Design the piece that closes the lower end of a pellet extruder's barrel and leads the melt from the screw to the nozzle. Heights are from the nozzle's tip, upward.

- **Barrel:** outside 40, bore 20, end face at 40. Inside is an M27 x 1.5 thread up to a flat seat at 58.
- **Nozzle:** thread M12 x 1, flat sealing end at 28, melt bore 5. Its hexagon's shoulder is at 14.5.
- **Screw:** the nose widens from 2 mm diameter at 37 to 16.2 at 50. The flight, 19.85 across, starts at 52.
- **Band heater:** bore 40, clamped from 26 to 106.

The melt is at up to 100 bar and the heater at up to 450 °C. Both joints must seal metal to metal, and the piece must come off for cleaning with an ordinary spanner. We make 120 a year.

Both joints must close on their inner faces, so the shoulders stay clear. The cap's shoulder is at 39.5, 0.5 mm short of the barrel, and its top lands on the seat at 58. The nozzle likewise bottoms at 28.

Inside, a 20 mm bore runs down to 50, then a cone narrows to 8 mm at 36. It follows the screw's nose and leaves little room for melt to stagnate. A short step leads on to the 5 mm bore.

The thinnest wall is the threaded rim, 2.4 mm at the thread's root. That is thick for a radius of 10, so at 10 MPa the hoop stress at its bore is 10 x (12.4² + 10²) / (12.4² - 10²) = 47 MPa, which heat-treated 42CrMo4 carries hot.

From 26 up the outside is 40 mm, so the band heater grips the cap too. Below it the cap is 35 mm, with two flats 32 across. It is turned from bar, the flats are milled, and it is blackened.

The model, in CadQuery:

```python
"""Barrel cap. Funnels the melt from the screw's tip to the nozzle. It seals on its upper end."""

import math
import cadquery as cq

SIDES = (-1, 1)
NOZZLE_THREAD = 12
NOZZLE_SEAT = 15
NOZZLE_TOP = 28
MELT_BORE = 5
CAP_D, CAP_AF, CAP_STEP, CAP_THREAD, CAP_TOP = 35, 32, 26, 27, 58
NOZZLE_PITCH = 1
CAP_PITCH = 1.5
FUNNEL_D = 8
FUNNEL_Z = 36
BARREL_D = 40
BARREL_BORE = 20
BARREL_Z = 40
FLIGHT_Z = 52


def male_thread(d, pitch, shoulder, end, run_out=2):
    """In (radius, z), from its relief of so many pitches at a shoulder to its chamfered end."""
    way, depth = math.copysign(1, end - shoulder), 0.75 * pitch
    relief = shoulder + way * run_out * pitch
    return [(d / 2 - depth, shoulder), (d / 2 - depth, relief), (d / 2, relief), (d / 2, end - way * depth), (d / 2 - depth, end)]


def female_thread(d, pitch, mouth, floor):
    """In (radius, z), from its mouth to its relief at the floor."""
    relief = floor - math.copysign(2 * pitch, floor - mouth)
    return [(d / 2, mouth), (d / 2, relief), (d / 2 + 0.2, relief), (d / 2 + 0.2, floor)]


shoulder = BARREL_Z - 0.5
body = (
    cq.Workplane("XZ")
    .polyline([
        (12, NOZZLE_SEAT), (CAP_D / 2, NOZZLE_SEAT + 4), (CAP_D / 2, CAP_STEP), (BARREL_D / 2, CAP_STEP), (BARREL_D / 2, shoulder),
        *male_thread(CAP_THREAD, CAP_PITCH, shoulder, CAP_TOP), (BARREL_BORE / 2, CAP_TOP), (BARREL_BORE / 2, FLIGHT_Z - 2), (FUNNEL_D / 2, FUNNEL_Z),
        (FUNNEL_D / 2, FUNNEL_Z - 1.5), (MELT_BORE / 2, FUNNEL_Z - 2.4), (MELT_BORE / 2, NOZZLE_TOP),
        *female_thread(NOZZLE_THREAD, NOZZLE_PITCH, NOZZLE_SEAT, NOZZLE_TOP)[::-1],
    ])
    .close()
    .revolve(360, (0, 0, 0), (0, 1, 0))
)

# flats for a spanner
flats = (
    cq.Workplane("XY", origin=(0, 0, NOZZLE_SEAT))
    .pushPoints([(0, s * (CAP_D + CAP_AF / 2) / 2) for s in SIDES])
    .rect(2 * CAP_D, CAP_D - CAP_AF / 2)
    .extrude(CAP_STEP - NOZZLE_SEAT)
)

result = body.cut(flats)
```
